Two of these members carry the table drive inside the base of a benchtop robot. Each spans between the base's side bars.

Datum: middle of the span, on the base floor.

- Side bars: inner faces 253 mm either side of the middle, each with M5 clearance holes 12 and 46 mm above the floor.
- Drive bed: its underside is 58.5 mm above the floor. It is held by M5 screws from above, 34 mm either side of the middle.
- Deck props: studs with M4 threads 6 mm long, 96 mm either side, standing on the same level as the bed.
- Worst load on one member: 265 N from the loaded table plus 260 N from a hand leaning on the overhanging end of the drive, shared by the two bed screws.
- Motor leads, wires and air tubes run from front to rear past the member on both sides. In the middle there is only an earth wire, at the front member.
- Quantity: 600 a year.

A beam 506 mm long and 58.5 mm high fills the space between the side bars and under the bed. Leads must get through it, so I mill it from 15 mm 6061-T6 plate with three windows: two of 188 mm and one of 48 mm, with 8 mm corner radii for the cutter.

Posts 20 mm wide stay between the windows, right under the bed screws, and give those M5 threads full depth. The ends stay solid for 21 mm to take two M5 threads each. The upper chord is 12 mm high, so the M4 threads for the props stop at 7.5 mm and do not break into the window.

The long windows set the strength. With 263 N of shear, the upper chord takes about 166 N and bends with 166 x 94 / 360 = 43 MPa, which is low for this alloy. Sag is the price: about 0.3 mm from the table load alone, as 132 x 188³ / (12 x 69,000 x 3,410). Shorter windows would be stiffer but would leave less room for the leads.

The part in CadQuery (millimetres):

```python
"""Cross member."""

import cadquery as cq

UP = (0, 0, 1)
RIGHT, LEFT = (1, 0, 0), (-1, 0, 0)


def both(size, about=0):
    return about - size, about + size


PITCH = {3: 0.5, 4: 0.7, 5: 0.8, 6: 1.0, 8: 1.25}
TAP_DRILL = {3: 2.5, 4: 3.3, 5: 4.2, 6: 5.0, 8: 6.8}
CASE_T = 1.5
SPAN = 530  # over the outer faces of the side bars
FLOOR_Z = 50
INSIDE_Z = FLOOR_Z + CASE_T
SIDE_T = 12
CROSS_T = 15
CROSS_SCREW_Z = (12, 46)
DECK_POST_X = both(96)
BED_Z = 110
BED_SCREW_X = both(34)


def tap(body, points, way, m, depth):
    """Blind threads, drilled three pitches deeper."""
    core, floor = TAP_DRILL[m], depth + 3 * PITCH[m]
    profile = [(0, 0), (m, 0), (m, -depth), (core, -depth), (core, -floor), (0, -floor - 0.3 * core)]
    drill = (
        cq.Workplane("XZ")
        .polyline([(d / 2, z) for d, z in profile])
        .close()
        .revolve(360, (0, 0), (0, 1))
        .val()
    )
    for p in points:
        body = body.cut(cq.Workplane(obj=drill.moved(cq.Plane(origin=p, normal=way).location)))
    return body


half, height = SPAN / 2 - SIDE_T, BED_Z - INSIDE_Z
part = cq.Workplane("XY").box(2 * half, CROSS_T, height, centered=(True, True, False))

for x0, x1 in ((-232, -44), (-24, 24), (44, 232)):
    window = (
        cq.Workplane("XY")
        .box(x1 - x0, CROSS_T, height - 12 - 10, centered=(False, True, False))
        .edges("|Y")
        .fillet(8)
        .translate((x0, 0, 10))
    )
    part = part.cut(window)

part = tap(part, [(x, 0, height) for x in BED_SCREW_X], UP, 5, 12)
part = tap(part, [(x, 0, height) for x in DECK_POST_X], UP, 4, 7.5)
for way in (LEFT, RIGHT):
    part = tap(part, [(way[0] * half, 0, z) for z in CROSS_SCREW_Z], way, 5, 10)

result = part
```
